A removable jaw is bolted to each end of a positioner's beam, and this part is the beam's half of the joint. The datum is the centre of the cable passage, with x across the beam and y toward its middle. The jaw's flange is 380 wide and runs from y −120 to 245. It has a 110 mm passage, two 12 mm dowels at x ±125, y 0, and M12 screws at x ±32, ±96 and ±160 in rows at y −106 and 231; they reach 23 past the joint. The part is welded over the beam's open front, across two side plates whose outer faces are 380 apart. The beam's end plate also lies behind it from y −120 to −109, and the beam's front plate from y 235 to 245. It sees up to about 6 kN m from any side, and a jaw must return to its place after removal. 48 a year.

Welding will pull this plate out of flat, and the joint has to be flat. I cut it by plasma from 30 mm S355, weld it to the beam, and then mill 5 mm off the joint face, leaving 25.

The screw holes are not tapped right through, because drill and tap would run on into the plates behind: 3 mm into the end plate and its seam at the outer row, and 2 mm into the front plate at the inner row. The threads stop short, 19 deep in a core drilled 22.5 deep. A screw that reaches 23 past the joint would bottom in them before it clamped the jaw, so I ask the jaw flange's designer for screws 5 shorter, M12 × 30; the 18 mm that they then reach is still 1.5 diameters. The drill's point just breaks through, but clear of both plates. With 6 kN m across the width, the outermost of the twelve screws sees about 6.7 kN, a small part of what an M12 can clamp.

The screws do not locate the jaw. Two dowel holes, 250 apart and 16 deep, are reamed to 11.97 so that the dowels stay in the pad when the jaw comes off.

The 110 mm hole continues the cable passage. It also vents the beam, so the plate needs no smaller holes for that. Nor would clamping holes hold it down for milling, since the closed beam then lies behind them; the beam itself is clamped to the machine table.

CAD program (build123d, mm):

```python
"""Beam pad, with its joint face up. The centre of the cable passage is at y = -90."""

from build123d import *

SKIM = 5
PITCH = {3: 0.5, 5: 0.8, 6: 1, 8: 1.25, 10: 1.5, 12: 1.75, 16: 2}
CORE = {3: 2.5, 5: 4.2, 6: 5, 8: 6.8, 10: 8.5, 12: 10.2, 16: 14}
DOWEL_TIGHT = 11.97


def pairs(*places):
    """Each place with its mirror image in x."""
    return [(side * x, y) for x, y in places for side in (-1, 1)]


BEAM_WIDE = 380
JAW_DEEP = 180
KNEE = 125
PAD_T = 30 - SKIM
PAD_MARGIN = 30
PAD_HOLE = 110
PAD_THREAD = 19  # blind, to spare the beam's plates behind; for M12 x 30 screws, which reach 18
PAD_FROM, PAD_TO, JAW_MID = -JAW_DEEP - PAD_MARGIN, KNEE + PAD_MARGIN, -JAW_DEEP / 2
PAD_SCREWS = pairs(*((32 + 64 * k, y) for k in range(3) for y in (PAD_FROM + 14, PAD_TO - 14)))
DOWELS = pairs((125, JAW_MID))
DOWEL_DEEP = 16
DOWN = (Align.CENTER, Align.CENTER, Align.MAX)


def at_level(z, places, below=False):
    """Hole places on a face; below: the holes are drilled upward."""
    return Locations(*(Pos(x, y, z) * Rot(180 * below, 0, 0) for x, y in places))


def drill_depth(size, thread):
    return thread + 2 * PITCH[size]


def tapped(size, thread=None):
    """A tapped hole at each current place, through or blind."""
    Hole(size / 2, thread)
    if thread:
        Hole(CORE[size] / 2, drill_depth(size, thread))


def reamed(d, depth):
    """A blind reamed hole, which ends in the drill's point."""
    Hole(d / 2, depth)
    with Locations((0, 0, -depth)):
        Cone(0, d / 2, 0.3 * d, align=DOWN, mode=Mode.SUBTRACT)


screw_holes = tapped
joint_face = PAD_T
dowel_hole = DOWEL_TIGHT

with BuildPart() as plate:
    with Locations((0, PAD_FROM)):
        Box(BEAM_WIDE, PAD_TO - PAD_FROM, PAD_T, align=(Align.CENTER, Align.MIN, Align.MIN))
    with at_level(PAD_T, [(0, JAW_MID)]):
        Hole(PAD_HOLE / 2)
    with at_level(joint_face, DOWELS, below=not joint_face):
        reamed(dowel_hole, DOWEL_DEEP)
    with at_level(PAD_T, PAD_SCREWS):
        screw_holes(12, PAD_THREAD)

result = plate.part
```
